Two free rollers carry the rear of a 425 g floor robot. Design the roller; both are the same, so we need 400,000 a year.

Each turns on a fixed steel pin, 2 mm in diameter, whose axis is 12 mm above the floor. The housing round it leaves 12.4 mm of width at the pin and a radius of 13.5 mm. The robot often turns on the spot, so the roller must also slip sideways without catching on joints or marking the floor. Normal load is about 1 N, and a hand leaning right above one roller can put 150 N on it. Speed is 0.22 m/s, with hair and dust about and no lubrication.

The pin's height fixes the diameter at 24 mm. I use polypropylene without a tyre: it slides easily on floors and runs dry on steel at this light load.

The tread is 10 mm wide and crowned, 0.9 mm lower at its edges, so no corner catches when the robot turns. A central web, 1.6 mm thick, joins rim and hub, which keeps the sections thin for moulding.

The hub is 11.2 mm long, wider than the rim, so only its small ends can rub on the housing; about 1 mm of end play remains. The bore is 2.2 mm, a loose fit that tolerates dust. Under the hand the hub sees 150 / (2 x 11.2) = 7 MPa, which it can bear for a moment.

The mould parts at the top of the crown, so both halves draw straight off.

CAD program (CadQuery, mm):

```python
"""Idler, drawn about its own axis: z runs along the pin, and the origin is the roller's middle, 12 mm above the floor in use."""

import cadquery as cq

IDLER_R = 12
IDLER_W = 10
IDLER_HUB_L = 11.2
IDLER_BORE = 2.2


def both_ways(half):
    """A profile that is symmetric about z = 0, from the corners of its upper half."""
    return half + [(r, -z) for r, z in reversed(half) if z]


def roller(r, width, hub_l, crown):
    """A bare wheel: a crowned rim, a central web and a hub."""
    return (
        cq.Workplane("XZ")
        .moveTo(r - crown, -width / 2)
        .threePointArc((r, 0), (r - crown, width / 2))
        .polyline(
            both_ways([(r - crown - 1.1, width / 2), (r - crown - 1.2, 0.8), (2.7, 0.8), (2.55, hub_l / 2), (0, hub_l / 2)]),
            includeCurrent=True,
        )
        .close()
        .revolve(360, (0, 0), (0, 1))
    )


def make_idler(lead=0.3):
    """The roller with its bore, which has a lead-in at its mouth."""
    return (
        roller(IDLER_R, IDLER_W, IDLER_HUB_L, 0.9)
        .faces(">Z")
        .workplane(origin=(0, 0, 0))
        .cskHole(IDLER_BORE, IDLER_BORE + 2 * lead, 90)
    )


result = make_idler()
```
